A short pedestal joins a lifter's frame to the slewing ring above it. Its core is a round tube between a base plate and a top flange, and eight ribs brace the three. Design the rib.

Radii are from the pedestal's axis, heights from the top of the base plate.
- Tube: 219 mm outside diameter, 117 mm high, with a weld all round at each end.
- Top flange: radius 187 mm, its underside at 117 mm. The ring's seat is milled on it after welding, so it must be well backed.
- Base plate: reaches at least radius 287 mm along every rib.
- Ribs stand radially, 45° apart.
- The pedestal hangs: 7 kN pulls down on the base plate, with a tilting moment of 0.5 kN m.
- 480 a year, welded in a jig.

Stiffness matters here more than strength, because the flange carries a ring seat. The rib is 8 mm S235 plate, laser cut, so that its outline costs nothing extra at 480 a year.

It runs the tube's full height. Its top reaches radius 182 mm, which backs the flange almost to the rim and leaves 5 mm for the weld. Its foot reaches 266 mm, at least 21 mm inside the base plate's edge, and ends in a toe 6 mm high. The slope between them follows the load outward.

The two inner corners are cut off by 10 mm, so the rib clears the tube's ring welds and sits flat.

A 56 mm hole saves 0.15 kg a rib and leaves at least 24 mm of plate all round. Beside it 63 x 8 mm remains. The worst rib carries about 1.7 kN, or 3 MPa.

The model, in build123d:

```python
"""Gusset, drawn lying flat: x is the radius from the pedestal's axis, y the height over the base plate, z the thickness."""

from build123d import *

HUB_D = 219
HUB_H = 117
GUSSET_T = 8
GUSSET_FOOT = 266
GUSSET_TOP = 182
GUSSET_TOE = 6
GUSSET_SNIPE = 10
GUSSET_HOLE_D, GUSSET_HOLE = 56, (162, 55)


def outline(points, radius=0, plane=Plane.XY):
    """A polygon, its corners rounded if a radius is given."""
    area = sum(a[0] * b[1] - a[1] * b[0] for a, b in zip(points, points[1:] + points[:1]))
    with BuildSketch(plane) as sketch:
        Polygon(*(points if area > 0 else points[::-1]), align=None)
        if radius:
            fillet(sketch.vertices(), radius)
    return sketch.sketch


r, c = HUB_D / 2, GUSSET_SNIPE
with BuildPart() as gusset:
    with BuildSketch():
        add(outline([(r + c, 0), (GUSSET_FOOT, 0), (GUSSET_FOOT, GUSSET_TOE), (GUSSET_TOP, HUB_H), (r + c, HUB_H), (r, HUB_H - c), (r, c)]))
        with Locations(GUSSET_HOLE):
            Circle(GUSSET_HOLE_D / 2, mode=Mode.SUBTRACT)
    extrude(amount=GUSSET_T)

result = gusset.part
```
